An encoder chip reads the angle of a steel joint shaft from a magnet, 6 mm across and 2.5 mm thick, that must turn with the shaft. Design the piece that holds the magnet, for 40 joints a year. The datum is the shaft's end face, 19.98 mm across with a 14 mm bore. The chip's face is 5.5 mm beyond it and needs a gap of 1.5 mm to the magnet. A 6 mm pin crosses the bore 27 mm inside the shaft and can be driven out along its own axis for service. Around the shaft's end, a bearing ring of 20 mm bore turns with it and reaches 2 mm past the face; from 3 to 5 mm beyond the face there is a fixed plate with an 18 mm hole. The steel should not short the magnet's field, and the bore should be shut. Loads are negligible.

The chip's gap fixes the magnet's outer face at 4 mm from the shaft. A printed PETG head of that height holds it in a 6.2 mm pocket, whose floor keeps it about 1.4 mm off the steel. Plastic doesn't disturb the field, and with hardly any load there is no case for machining.

The head is 18 mm across, so it seats on the shaft's end inside the 20 mm ring. Its nose tapers to 12 mm and turns 1.4 mm clear of the fixed plate.

A 13.8 mm spigot, 30 mm long, is glued into the bore and closes it. A 6.2 mm slot in its end straddles the cross pin. This keys the magnet's angle even if the glue lets go, and lets the pin be driven out with the holder in place. The spigot is hollow with 1.6 mm walls. It prints standing on its nose, without supports.

The model, in build123d:

```python
"""Magnet holder. Shuts the joint shaft's bore, and holds the encoder's magnet clear of the steel. Its shoulder is at z = 0; its slotted end is keyed on the drive pin."""

from build123d import *

LEAD_IN = 0.5
DRIVE_PIN_D = 6
SHAFT_END, SHAFT_BORE = -27, 14
MAGNET_D, MAGNET_H, HOLDER_D, HOLDER_H, HOLDER_SPIGOT, HOLDER_WALL, GLUE_GAP = 6, 2.5, 18, 4, 30, 1.6, 0.1


def slab(plane, u0, u1, v0, v1, r=0):
    with BuildSketch(plane) as s:
        with Locations(((u0 + u1) / 2, (v0 + v1) / 2)):
            RectangleRounded(u1 - u0, v1 - v0, r) if r else Rectangle(u1 - u0, v1 - v0)
    return s.sketch


def outline(plane, points, r=0):
    if sum(a[0] * b[1] - a[1] * b[0] for a, b in zip(points, [*points[1:], points[0]])) < 0:
        points = points[::-1]
    with BuildSketch(plane) as s:
        Polygon(*points, align=None)
        if r:
            fillet(s.vertices(), r)
    return s.sketch


def at_x(x):
    return Plane.YZ.offset(x)


r, spigot, pocket, floor = HOLDER_D / 2, SHAFT_BORE / 2 - GLUE_GAP, MAGNET_D / 2 + GLUE_GAP, HOLDER_H - MAGNET_H - GLUE_GAP
with BuildPart() as p:
    revolve(outline(Plane.XZ, [
        (0, -1), (spigot - HOLDER_WALL, -1), (spigot - HOLDER_WALL, -HOLDER_SPIGOT), (spigot - LEAD_IN, -HOLDER_SPIGOT), (spigot, LEAD_IN - HOLDER_SPIGOT), (spigot, 0),
        (r, 0), (r, 1), (r + 1 - HOLDER_H, HOLDER_H), (pocket, HOLDER_H), (pocket, floor), (0, floor)]), Axis.Z)
    half = DRIVE_PIN_D / 2 + GLUE_GAP
    extrude(slab(at_x(0), -half, half, -HOLDER_SPIGOT, SHAFT_END + half + LEAD_IN), r, both=True, mode=Mode.SUBTRACT)

result = p.part
```
